This panel covers the right front quarter of a driverless van, from the cargo door to the front face. The outer surface is given by the styling, including part of the wheel arch's flare.

Datum: the ground under the rear axle, x forward, z up.

- Door's front edge at x 1,545; seams to the neighbours are 3 mm, but 4 mm along the bumper's sloping edge and 1 mm under the dark band
- Wheel arch: 290 mm radius about x 1,730, z 260
- Top edge at z 1,590, stepping down to 1,539 ahead of x 1,690 for a dark band
- Backing for adhesive, 3.1 mm inside the surface: a 40 mm steel flange behind the rear edge from z 731 up, and a plastic shell behind the front edge
- Leads of up to 4 mm pass to a camera at x 1,697, z 1,305 and a lamp at x 1,640, z 683
- Cooling air for 120 W of electronics behind it: 10 litres a second; rain may come in with it, as they are sealed to IP55 and the nose drains
- Sun, rain, stone chips; tooling must stay cheap at 1,500 a year

A double-curved panel over a metre tall, at 1,500 a year, doesn't repay an injection mould. I vacuum form it in ABS over a single-sided tool and trim it on a router. The wall is 3 mm, which fills the space between the outer surface and the adhesive on its backing. With the backing 3.1 mm inside the surface, the adhesive gets only 0.1 mm, which is too thin: when the panel warms by 40 degrees, the ABS outgrows the steel flange by about 1.3 mm at each end. I therefore ask the designers of the flange and the plastic shell to set both 6 mm inside the surface, 2.9 mm deeper. That makes room for a 3 mm bead of elastic polyurethane, which the 1.3 mm shears by less than half its thickness. The panel itself keeps its shape, but it can't be bonded on until both have moved: at 3.1 mm the joint still fails this need.

The router then cuts everything that forming can't: the wheel arch, the edges along the bumper and front face with their seams of 3 to 4 mm, and the step under the dark band, rounded to 9 mm.

Air enters through four slots of 102 by 11 mm, 23 mm apart. Together they open 44 cm², so 10 litres a second passes at about 2.3 m/s, slow enough for a small fan. The 12 mm bars between them keep the panel stiff there.

Two 12 mm holes pass the leads, hidden under the camera and the lamp. Paint protects the ABS from the sun.

CAD program (CadQuery, mm):

```python
"""Nose side right."""

from math import asin, cos, radians, sin, tan
import cadquery as cq

WHEELBASE = 1730
TYRE_R = 260
AXLE_Z = TYRE_R
SKIN = 3
SEAM = 3
WAIST_Y, WAIST_Z, LEAN = 524, 660, 1.5  # the sides are planes that lean in
TAIL_X, TAIL_CORNER = -428, 80
NOSE_ROWS = [(150, 2232, 1700, 200, 2200, 5), (450, 2243, 1200, 185, 2200, 7), (750, 2201, 1050, 170, 2100, 8),
             (1050, 2153, 1050, 165, 1900, 8), (1350, 2090, 1050, 160, 1600, 8), (1650, 2002, 1050, 155, 1100, 8)]
EAVES_Z = 1590
ARCH_R, FLARE_Y, FLARE_R, FLARE_ROUND, FLARE_CONE = 290, 544, 385, 80, 6
DOOR_X1 = 1545
SKIRT_Z = 474
BUMPER_KNEE = ((1838, 500), (1922, 678))
FACE_HALF, FACE_Z, FACE_CORNER, BROW_HALF = 398, (625, 1440), 75, 315
LOUVRE_X, LOUVRE_Z, LOUVRE_SLOT, LOUVRE_PITCH = 1695, 833, (102, 11), 23
POD_X = 1548
POD_Z = 683
POD_SIZE = (185, 54)
EYE_X, EYE_Z = 1697, 1305
BAND_Z, BAND_STEP = (1540, 1620), (1650, 1692)
LEAD_HOLE = 12
FAR = 3000


def half_width(z):
    return WAIST_Y - (z - WAIST_Z) * tan(radians(LEAN))


def plan(z, front, crown, corner, cheek, sweep, half, inset=0.0, tail=TAIL_X):
    """The body's outline at one height, of tangent arcs: tail, side, cheek, corner and crown."""
    a = radians(sweep)
    half, front, tail = half - inset, front - inset, tail + inset
    crown, corner, cheek, tail_corner = (max(r - inset, 30) for r in (crown, corner, cheek, TAIL_CORNER))
    b = asin((half - cheek * (1 - cos(a)) - corner * cos(a)) / (crown - corner))
    side_end = front - cheek * sin(a) - corner * (cos(b) - sin(a)) - crown * (1 - cos(b))
    cheek_end = (side_end + cheek * sin(a), half - cheek * (1 - cos(a)))
    crown_end = (front - crown * (1 - cos(b)), crown * sin(b))
    return (
        cq.Workplane("XY", origin=(0, 0, z))
        .moveTo(tail, half - tail_corner)
        .radiusArc((tail + tail_corner, half), tail_corner)
        .lineTo(side_end, half)
        .radiusArc(cheek_end, cheek)
        .radiusArc(crown_end, corner)
        .radiusArc((crown_end[0], -crown_end[1]), crown)
        .radiusArc((cheek_end[0], -cheek_end[1]), corner)
        .radiusArc((side_end, -half), cheek)
        .lineTo(tail + tail_corner, -half)
        .radiusArc((tail, -half + tail_corner), tail_corner)
        .close()
        .val()
    )


def hull(inset):
    sections = [plan(*row, half_width(row[0]), inset) for row in NOSE_ROWS]
    return cq.Workplane(obj=cq.Solid.makeLoft(sections))


def flare(inset):
    """The swelling round both wheel arches of one axle."""
    rim = FLARE_R - inset
    apex, edge = (FLARE_Y - inset + (ARCH_R - r) * tan(radians(FLARE_CONE)) for r in (0, rim))
    profile = (
        cq.Sketch()
        .polygon([(0, -apex), (rim, -edge), (rim, edge), (0, apex), (0, -apex)])
        .vertices(">X")
        .fillet(FLARE_ROUND - inset)
    )
    return cq.Workplane("XY").placeSketch(profile).revolve(360, (0, 0, 0), (0, 1, 0))


def body_form(inset):
    """The nose below the roof band: hull and front flares."""
    return hull(inset).union(flare(inset).translate((WHEELBASE, 0, AXLE_Z)))


def bumper_outline(grow):
    (x0, z0), (x1, z1) = BUMPER_KNEE
    return (
        cq.Workplane("XZ")
        .polyline([(x0 - grow, 0), (FAR, 0), (FAR, z1 + grow), (x1 - grow, z1 + grow), (x0 - grow, z0 + grow)])
        .close()
        .extrude(FAR)
        .edges("|Y").edges(">Z").edges("<X")
        .fillet(45 + grow)
    )


def face_outline(grow):
    return (
        cq.Workplane("YZ", origin=(WHEELBASE, 0, sum(FACE_Z) / 2))
        .rect(2 * (FACE_HALF + grow), FACE_Z[1] - FACE_Z[0] + 2 * grow)
        .extrude(FAR - WHEELBASE)
        .edges("|X")
        .fillet(FACE_CORNER + grow)
    )


def make_nose_side_right():
    louvres = (
        cq.Workplane("XZ", origin=(LOUVRE_X, 0, LOUVRE_Z))
        .rarray(1, LOUVRE_PITCH, 1, 4)
        .slot2D(*LOUVRE_SLOT)
        .extrude(FAR)
    )
    band = (
        cq.Workplane("XZ")
        .polyline([(BAND_STEP[0] - SEAM, EAVES_Z + 1), (BAND_STEP[1] - SEAM, BAND_Z[0] - 1), (FAR, BAND_Z[0] - 1), (FAR, EAVES_Z + 1)])
        .close()
        .extrude(FAR)
        .edges("|Y").edges("<Z").edges("<X")
        .fillet(9)
    )
    arch = cq.Workplane("XZ", origin=(WHEELBASE, 0, AXLE_Z)).circle(ARCH_R).extrude(FAR)
    # leads of the side camera and the side lamp
    leads = (
        cq.Workplane("XZ")
        .pushPoints([(EYE_X, EYE_Z), (POD_X + POD_SIZE[0] / 2, POD_Z)])
        .circle(LEAD_HOLE / 2)
        .extrude(FAR)
    )
    region = cq.Workplane("XY", origin=(DOOR_X1 + SEAM, -FAR, SKIRT_Z)).box(
        FAR - DOOR_X1 - SEAM, FAR - BROW_HALF - SEAM, EAVES_Z - SKIRT_Z, centered=False
    )
    return (
        body_form(0.0)
        .intersect(region)
        .cut(body_form(SKIN))
        .cut(louvres)
        .cut(band)
        .cut(arch)
        .cut(bumper_outline(SEAM))
        .cut(face_outline(SEAM))
        .cut(leads)
    )


result = make_nose_side_right()
```
